- Passes the carry from one counter wheel to the next in a pipette, and keeps the next wheel still in between.
- Two stand on one steel axle, 1.5 mm across, 9.8 mm from the wheels' axis. The levels repeat every 7.5 mm.
- Datum: underside of the lower wheel. The pinion rests at 0.9 mm, on a post or on the pinion below.
- Lower wheel, acetal: drum of 7.7 mm radius up to 4.8 mm; locking disc of 7.45 mm radius from there to 6.15 mm, with an 18° gap; two carry teeth up to 7.4 mm.
- Next wheel: 20 teeth, module 0.7, from 7.5 to 8.8 mm, then its drum. The carry moves it two teeth.
- Wheel teeth are 0.92 mm thick at the pitch circle. End float is 0.25 mm.
- Load: only the friction of the wheels it turns. It runs dry, in ordinary room humidity.
- Supply 60,000 a year.

With 20 teeth of module 0.7 on the wheel, a distance of 9.8 mm leaves a pitch radius of 2.8 mm: 8 teeth. Two teeth are then a quarter turn. The wheels are acetal, so I mould the pinion in nylon; unlike plastics run better together dry.

- **Alternate teeth:** four start 4.3 mm above the pinion's foot, level with the locking disc. Two of them straddle the disc, so the pinion can't turn until the gap arrives. The other four start at 5.65 mm, above the disc, and can point at the wheel's axis.
- **Gaps in height:** the longer teeth begin 0.4 mm above the drum, and the pinion ends 0.4 mm below the next one. The end float is only 0.25 mm.
- **Hub:** 3.2 mm across, which passes the drum with 0.5 mm to spare. At 7.5 mm high, it spaces the two pinions itself.
- **Play:** teeth 0.8 mm thick leave about 0.48 mm of backlash, ample for nylon that swells in damp air. The bore is 1.64 mm.

The model, in build123d:

```python
"""Carry pinion. Every second tooth is long, and rides on the locking disc.

z = 0 is the pinion's foot, 0.9 mm above the lower wheel's underside."""

import math
from build123d import *

MODULE = 0.7
PINION_TEETH = 8
PINION_TIP = 3.45
DRUM_Z = 1.3
DISC_LEVEL = 4.8
CARRY_LEVEL = 6.15
WHEEL_H = 7.5
LEVEL_GAP = 0.4
AXLE_D = 1.5
PINION_HUB = 3.2
PINION_Z = DRUM_Z - LEVEL_GAP
BASE = (Align.CENTER, Align.CENTER, Align.MIN)


def polar(r, degrees):
    return r * math.cos(math.radians(degrees)), r * math.sin(math.radians(degrees))


def tooth(teeth, tip, thick, flat):
    """One tooth along +x, in counter form: radial flanks and a rounded head."""
    pitch = MODULE * teeth / 2
    half, land, root = math.degrees(thick / 2 / pitch), math.degrees(flat / 2 / tip), pitch - 1.3 * MODULE
    with BuildSketch() as outline:
        with BuildLine():
            flank = Line(polar(root - 0.2, half), polar(pitch, half))
            head = TangentArc(flank @ 1, polar(tip, land), tangent=flank % 1)
            mirror(about=Plane.XZ)
            Line(head @ 1, polar(tip, -land))
            Line(flank @ 0, polar(root - 0.2, -half))
        make_face()
    return outline.sketch.face()


long, short = DISC_LEVEL + LEVEL_GAP - PINION_Z, CARRY_LEVEL + LEVEL_GAP - PINION_Z
with BuildPart() as pinion:
    Cylinder(PINION_HUB / 2, WHEEL_H, align=BASE)
    for start, phase in ((long, 45), (short, 0)):
        with BuildSketch(Plane.XY.offset(start)):
            Circle(MODULE * (PINION_TEETH / 2 - 1.3))
            with PolarLocations(0, PINION_TEETH // 2, phase):
                add(tooth(PINION_TEETH, PINION_TIP, 0.8, 0.3))
        extrude(amount=WHEEL_H - start)
    Cylinder(AXLE_D / 2 + 0.07, WHEEL_H, align=BASE, mode=Mode.SUBTRACT)

result = pinion.part
```
